This gear drives the hollow reducer that rolls a robot's forearm. A second shaft passes through its middle at another speed. Datum: the front face of the teeth on the roll axis; z to the rear.

- Pinion: module 1.5, 54 teeth, 20°, 81 mm centre distance, teeth from z = 0 to 12.
- Reducer input: Ø32 stub from z = −75 to −55, with a key 5 wide that stands 1.1 mm proud.
- Support: ball bearing 45 × 68 × 12 from z = −21 to −9, in a fixed carrier.
- Inner shaft, Ø23 at most: its bearing, 20 × 42 × 12, from z = 0 to 12, and its seal, 22 × 36 × 7, from z = −14 to −7, both sit in the gear.
- Screws with Ø10 heads on a Ø98 circle must be reached past the teeth.
- 3.8 N m peak, 2,960 rpm, in grease.
- 200 a year.

The pinion and centre distance fix a 1:1 pair, so the gear has 54 teeth of module 1.5 and a tip diameter of 84 mm. That leaves 2 mm between the tips and the Ø10 screw heads.

Gear and sleeve are one piece, 87 mm long: turned, hobbed and broached in 16MnCr5, and case-hardened at the teeth. The journal and both inner seats are ground, so that the teeth, the reducer and the inner shaft run about one axis.

The inner shaft's bearing sits within the tooth ring and its seal just in front, which costs no extra length. The support bearing stands against a Ø51 shoulder, only 9 mm from the teeth, and a circlip holds it. The tooth force is small: 3.8 / 0.0405 = 94 N.

Ahead of the bearing the sleeve drops to Ø43, so the ring slides on freely. The Ø32 bore with its keyway takes the reducer's stub and clears the Ø23 shaft by 4.5 mm.

The part in CadQuery (millimetres):

```python
"""Roll gear."""

import math
import cadquery as cq

LEAD = 0.5  # lead-in chamfer
BACKLASH = 0.06
KEY_W, KEY_HUB = 5, 1.3  # DIN 6885: width, and the hub groove's height above the shaft
CLIP_GROOVE, CLIP_T, CLIP_EDGE = 42.5, 1.75, 51.9  # DIN 471: groove, thickness, and the free edge's diameter
CLIP_PLAY = 0.1
B6004_SEAT = 42 - 0.012  # the bore that grips the outer ring: M7 for ball bearings
B6909_D, B6909_B = 45, 12
BEND_SEAL_D, BEND_SEAL_B = 36, 7
ROLL_MODULE = 1.5
ROLL_TEETH = 54
ROLL_GEAR_W = 12
ROLL_GEAR_L = 75
TOOTH_LEAD = 1  # chamfer on the tooth ends that meet first
ROLL_INPUT_D = 32
GEAR_BEARING_Z = -21


def polar(r, angle):
    return r * math.cos(math.radians(angle)), r * math.sin(math.radians(angle))


def evenly(count, start=0):
    return [start + 360 * k / count for k in range(count)]


def corners(profile):
    """The points of a turned profile of (diameter, z); a third number chamfers that corner."""
    points = []
    for k, (d, z, *chamfered) in enumerate(profile):
        if chamfered:
            for d1, z1, *_ in (profile[k - 1], profile[(k + 1) % len(profile)]):
                share = chamfered[0] / math.hypot((d1 - d) / 2, z1 - z)
                points.append((d + (d1 - d) * share, z + (z1 - z) * share))
        else:
            points.append((d, z))
    return points


def turned(profile):
    points = [(d / 2, z) for d, z in corners(profile)]
    return cq.Workplane("XZ").polyline(points).close().revolve(360, (0, 0, 0), (0, 1, 0))


def keyway(d, z0, z1):
    return (
        cq.Workplane("XY", origin=(0, 0, z0))
        .box(d / 2 + KEY_HUB, KEY_W, z1 - z0, centered=(False, True, False))
    )


def clip_groove(z):
    """A circlip's groove, whose near flank lies at the bearing's face."""
    return (
        cq.Workplane("XY", origin=(0, 0, z))
        .circle(CLIP_EDGE / 2)
        .circle(CLIP_GROOVE / 2)
        .extrude(-(CLIP_T + CLIP_PLAY))
    )


def half_tooth(module, teeth, r, backlash=BACKLASH):
    """Half the angle of a 20 degree involute tooth at radius r, in degrees."""
    involute = lambda a: math.tan(a) - a
    pitch, angle = module * teeth / 2, math.radians(20)
    base = pitch * math.cos(angle)
    return math.degrees((math.pi * module - 2 * backlash) / (4 * pitch) + involute(angle) - involute(math.acos(min(base / r, 1))))


def spur_gear(module, teeth, z, length):
    pitch = module * teeth / 2
    radii = (pitch - 1.25 * module, pitch - 0.2 * module, pitch + module)
    flanks = [[polar(r, a + s * half_tooth(module, teeth, r)) for r in radii[::-s]] for a in evenly(teeth) for s in (-1, 1)]
    start, middle, end = flanks[0]
    outline = cq.Workplane("XY", origin=(0, 0, z)).moveTo(*start).threePointArc(middle, end)
    for start, middle, end in flanks[1:]:
        outline = outline.lineTo(*start).threePointArc(middle, end)
    return outline.close().extrude(length)


def gear_blank_d(module, teeth):
    return module * (teeth + 2)


ROLL_TIP_D, ROLL_SEAL_Z = gear_blank_d(ROLL_MODULE, ROLL_TEETH), -7
GEAR_SHOULDER, GEAR_JOURNAL, ROLL_SEAL_FLOOR = GEAR_BEARING_Z + B6909_B, GEAR_BEARING_Z - 7, ROLL_SEAL_Z - BEND_SEAL_B
ROLL_GEAR = [(ROLL_INPUT_D, -ROLL_GEAR_L, LEAD), (43, -ROLL_GEAR_L, LEAD), (43, GEAR_JOURNAL), (B6909_D, GEAR_JOURNAL, LEAD), (B6909_D, GEAR_SHOULDER), (51, GEAR_SHOULDER), (51, 0), (ROLL_TIP_D, 0),
             (ROLL_TIP_D, ROLL_GEAR_W, TOOTH_LEAD), (B6004_SEAT, ROLL_GEAR_W, LEAD), (B6004_SEAT, 0), (BEND_SEAL_D, 0, LEAD), (BEND_SEAL_D, ROLL_SEAL_FLOOR), (ROLL_INPUT_D, ROLL_SEAL_FLOOR)]


def make_roll_gear():
    return (
        spur_gear(ROLL_MODULE, ROLL_TEETH, -ROLL_GEAR_L, ROLL_GEAR_L + ROLL_GEAR_W)
        .intersect(turned(ROLL_GEAR))
        .cut(keyway(ROLL_INPUT_D, -ROLL_GEAR_L, ROLL_SEAL_FLOOR))
        .cut(clip_groove(GEAR_BEARING_Z))
    )


result = make_roll_gear()
```
